The rear bearing of a servo motor has to slide lengthways as the shaft warms up, and its aluminium bracket is too soft and grows too much to be the seat. This part lines it. Zero is the open end of the bracket's hub.

- Hub bore: 39 JS7, 11 mm deep. The hub is a free wall about 2.5 mm thick for its first 9 mm, then runs into the bracket's floor.
- Bearing outer ring: 35 mm across, 11 wide, centred 5 mm into the hub. A 60 N spring must be able to move it, so it wants about 0.01 mm of play after assembly.
- Radial load 296 N, from a belt.
- It must stay tight in the bracket up to 110 °C.
- No machining after it has been fitted.
- 100,000 a year.

Steel grows with the bearing ring, so heat adds much less play than it would in bare aluminium. The bush is turned from C45 tube, parted off, and ground inside and out.

The outside is 39.06 js6, which is 0.04 to 0.08 mm tight in the bore. Aluminium gains about 0.0004 mm a kelvin on steel at this diameter, so the loosest pair lets go after some 100 K, near 120 °C.

Only the first 6 mm are tight. Beyond that the outside drops to 38.9 mm and stands clear. If it were tight all along, the stiff floor would squeeze the inner end more than the free wall squeezes the other, and could pinch the ring there. The slim end also guides the bush in. The bearing's centre, 5 mm in, lies inside the gripped length.

Pressing in closes the gripped end of the bore by an estimated 0.02 mm, so it is ground to 35.03 and ends at 35.01 there. The inner end, which nothing squeezes, stays near 35.03. The ring is carried at the tight end and slides all the same.

The tightest pair closes the bore by 0.02 × 0.08 / 0.06, about 0.027 mm, and leaves only 0.003 mm of play. So the bore is to be ground to 35.03 +0.01/0, never under. The loosest pair closes it by only 0.013 mm, so a bore of 35.04 leaves 0.027 mm of play. That is more than the 0.01 mm wanted, though about what a common H7 seat allows, and the ring still slides.

In heat the bracket loosens its grip and the bore opens again. At 110 °C an average fit has lost 0.036 of its 0.06 mm, which gives back 0.012 mm, so the play at the gripped end grows from 0.01 to about 0.02 mm. A bare aluminium seat would gain about 0.03 mm.

CAD program (CadQuery, mm):

```python
"""Bearing bush. Tight only in the free end of the hub; its pilot stands clear where the bracket's floor stiffens the hub, so the floor can't squeeze the bore."""

import cadquery as cq

CHAMFER = 0.5
REAR_BEARING = (15, 35, 11)
SLIDING_PLAY = 0.01
BUSH_OD, BUSH_L, BUSH_PRESS = 39, 11, 0.06  # steel seat of the sliding bearing; the hub grips even the loosest up to about 120 C
BUSH_GRIP, BUSH_PILOT_D, BUSH_CLOSURE = 6, 38.9, 0.02  # the bush's bore is ground oversize by what the press fit closes it


outside, pilot, bore = (BUSH_OD + BUSH_PRESS) / 2, BUSH_PILOT_D / 2, (REAR_BEARING[1] + SLIDING_PLAY + BUSH_CLOSURE) / 2
bush = (
    cq.Workplane("XZ")
    .polyline([(bore + CHAMFER, 0), (outside, 0), (outside, BUSH_GRIP), (pilot, BUSH_GRIP + CHAMFER), (pilot, BUSH_L - CHAMFER),
               (pilot - CHAMFER, BUSH_L), (bore, BUSH_L), (bore, CHAMFER)])
    .close()
    .revolve(360, (0, 0, 0), (0, 1, 0))
)

result = bush
```
